This is the upper shell of a toy robot's head; it holds a solar panel against foam pads pressing from below and closes onto a lower shell. From the head's tilt axis (x across, y aft, z up, in mm), the panel is 37 wide from y -36 to 3.9, with its top at z 17.0 and cells 0.9 proud over 33.2 x 36.5. Pressed caps lock the shells together at both sides by gripping round bosses split between them, 10.4 diameter at y -11.5, z 6.4 and 6.4 diameter at y 9.0, z 13.9, which stand 1.7 out from sides at x 21.4; on the second axis lie two contact springs of 5.3 diameter with their terminals, from x 9.2 to 15.5 each side. A lug 0.3 thick runs from under the panel's rear edge to the inner end of each spring, and the caps on this axis have stems of 4.2 diameter that press the terminals onto the springs. The lower shell's two eyes, with tops at z 14.8, must stay in view from the front. It lives outdoors and gets splashed, and 100,000 are made a year.

The frame must hold the panel without shading it. A 35 x 38 mm window clears all the cells and leaves a lip of about 1 mm over the panel's edge. The lip is 1.3 mm thick, so the cells sit 0.4 mm below the surface and are not the first thing to scrape.

There are no screws. The frame carries the upper half of each round boss, and a cap pressed over both halves locks the shells. The upper halves of the spring barrels are moulded in as well, so the springs are trapped when the head closes. That alone does not press them: the springs are 7.0 mm long when free, which leaves the terminals 0.3 mm of play before the outer barrels. The caps' stems, through 4.4 mm bores, push the terminals onto the springs and shorten these by 1.4 mm.

The side skirts come down to z 4.8 to cover the joint, then rise at the front to about z 15, which leaves the eyes clear. The front also has grooves and notches in the brow.

It is injection moulded in ABS with 1° of draft. The parting follows the skirts' lower edge and steps up round the five brow grooves. These are roofed above but open below, so the core forms them and the mould needs no slide.

The model, in FreeCAD:

```python
"""Head frame."""

import math
import FreeCAD as App
import Part
from FreeCAD import Vector

DRAFT = 1.0
PLAY = 0.2
HEAD_TOP, HEAD_X, HEAD_WALL, HEAD_FRONT, HEAD_REAR, SKIRT_Z = 18.3, 21.4, 1.3, -41.0, 5.4, 4.8
BROW_X, BROW_RIBS, BROW_NOTCH, TAPER_Y = 20.2, (3.3, 13.4), (1.1, 16.4), -29.0
CHEEK, CHEEK_R, CHEEK_BOSS_R, BOSS_END_X = (-11.5, 6.4), 5.9, 5.2, 23.1
TERMINAL, TERMINAL_R, STUB_R, INNER_BARREL_X, OUTER_BARREL_X = (9.0, 13.9), 4.5, 3.2, (5.7, 11.7), 17.2
SEAM = [(-5.6, CHEEK[1]), (-1, 7.2), (4.5, TERMINAL[1])]
WINDOW = (17.5, -35.0, 3.0)
PANEL_Z = (15.2, 17.0)
CAP_STEM_D = 4.2
SPRING_D = 5.3
SPRING_SEAT_X = 9.2


def polygon(points):
    return Part.makePolygon([*points, points[0]])


def both_sides(points):
    """A symmetric outline's corners from those of its right half."""
    return [*points, *((-x, y) for x, y in points[::-1])]


def box(x0, y0, x1, y1, z0, z1):
    return Part.makeBox(abs(x1 - x0), y1 - y0, z1 - z0, Vector(min(x0, x1), y0, z0))


def turned(profile, centre, s):
    """The upper half of a solid of revolution about a line along x, from (radius, s * x) corners."""
    y, z = centre
    face = Part.Face(polygon([Vector(s * x, y + r, z) for r, x in profile]))
    return face.revolve(Vector(0, y, z), Vector(1, 0, 0), 180)


def head_plan(inset, front, rear, z, lean=0):
    """The head's outline at height z, with every side moved in by lean."""
    slope = (HEAD_X - BROW_X) / (TAPER_Y - HEAD_FRONT)
    side = math.hypot(1, slope)
    x = HEAD_X - inset
    corners = both_sides([
        (x - slope * (TAPER_Y - front - lean) - lean * side, front + lean),
        (x - lean, TAPER_Y + lean * (side - 1) / slope),
        (x - lean, rear - lean),
    ])
    return polygon([Vector(px, py, z) for px, py in corners])


def head_block(inset, front, rear, z0, z1):
    """The head's outline raised from z0 to z1; its sides lean in toward z1."""
    lean = (z1 - z0) * math.tan(math.radians(DRAFT))
    return Part.makeLoft([head_plan(inset, front, rear, z0), head_plan(inset, front, rear, z1, lean)], True, True)


def skirt_edge():
    """The frame's lower edge, from the brow to the terminals."""
    return [(HEAD_FRONT - 1, 15.6), (HEAD_FRONT + 1.2, 15.3), (-30.5, 13), (-29.3, SKIRT_Z), (CHEEK[0] - CHEEK_R - 0.2, SKIRT_Z), (CHEEK[0] - CHEEK_R, CHEEK[1]), *SEAM]


def terminal_barrels():
    """The upper halves of the barrels that hold the springs, and of the bosses for the caps."""
    inner, outer = INNER_BARREL_X
    y, z = TERMINAL
    ring = [(0, inner), (TERMINAL_R - 1, inner), (TERMINAL_R, inner + 1), (TERMINAL_R, inner + 2.6), (TERMINAL_R - 0.5, inner + 3), (TERMINAL_R, inner + 3.4), (TERMINAL_R, outer - 0.08), (0, outer)]
    end = [(0, OUTER_BARREL_X), (TERMINAL_R, OUTER_BARREL_X + 0.08), (TERMINAL_R, HEAD_X - 0.3), (STUB_R, HEAD_X - 0.2), (STUB_R, BOSS_END_X - 0.3), (STUB_R - 0.3, BOSS_END_X), (0, BOSS_END_X)]
    cheek = [(0, HEAD_X - 1), (CHEEK_BOSS_R, HEAD_X - 1), (CHEEK_BOSS_R, BOSS_END_X - 0.4), (CHEEK_BOSS_R - 0.3, BOSS_END_X - 0.1), (0, BOSS_END_X)]
    spring_r = SPRING_D / 2 + PLAY
    stem_r = (CAP_STEM_D + PLAY) / 2
    bore = [(0, SPRING_SEAT_X), (spring_r, SPRING_SEAT_X), (spring_r, OUTER_BARREL_X), (stem_r, OUTER_BARREL_X), (stem_r, BOSS_END_X), (0, BOSS_END_X)]
    pads = [box(-inner - 1, HEAD_REAR - 0.5, inner + 1, y + TERMINAL_R + 0.05, z, z + HEAD_WALL)]
    bores = []
    for s in (1, -1):
        pads += [turned(ring, TERMINAL, s), turned(end, TERMINAL, s), turned(cheek, CHEEK, s)]
        bores.append(turned(bore, TERMINAL, s))
    return pads, bores


def frame_room():
    return head_block(HEAD_WALL, HEAD_FRONT + 2.4, HEAD_REAR - 1.1, SKIRT_Z, PANEL_Z[1])


frame = head_block(0, HEAD_FRONT, HEAD_REAR + 0.2, SKIRT_Z, HEAD_TOP)
frame = frame.makeFillet(0.4, [e for e in frame.Edges if e.CenterOfMass.z > HEAD_TOP - 0.001])

below = [*skirt_edge(), (2 * HEAD_REAR, TERMINAL[1]), (2 * HEAD_REAR, 0), (HEAD_FRONT - 1, 0)]
below = Part.Face(polygon([Vector(-2 * HEAD_X, y, z) for y, z in below]))
frame = frame.cut(below.extrude(Vector(4 * HEAD_X, 0, 0)))

pads, bores = terminal_barrels()
frame = frame.multiFuse(pads).removeSplitter()
for bore in bores:
    frame = frame.cut(bore)
frame = frame.cut(frame_room())

window = box(-WINDOW[0], WINDOW[1], WINDOW[0], WINDOW[2], PANEL_Z[1], HEAD_TOP)
window = window.makeFillet(1, [e for e in window.Edges if e.BoundBox.ZLength > 1])
frame = frame.cut(window)

ribs = sorted([-BROW_X + 0.8, *(s * x for x in BROW_RIBS for s in (1, -1)), BROW_X - 0.8])
for a, b in zip(ribs, ribs[1:]):
    frame = frame.cut(box(a + 0.6, HEAD_FRONT - 1, b - 0.6, HEAD_FRONT + 1.4, TERMINAL[1], HEAD_TOP - 1.1))
    frame = frame.cut(box((a + b - BROW_NOTCH[0]) / 2, HEAD_FRONT, (a + b + BROW_NOTCH[0]) / 2, HEAD_FRONT + 3, TERMINAL[1], BROW_NOTCH[1]))
for s in (1, -1):
    frame = frame.cut(box(s * SPRING_SEAT_X, 0, s * (SPRING_SEAT_X + 1.2), TERMINAL[0], SKIRT_Z, PANEL_Z[0] + 0.3))

result = frame.removeSplitter()
Part.show(result)
```
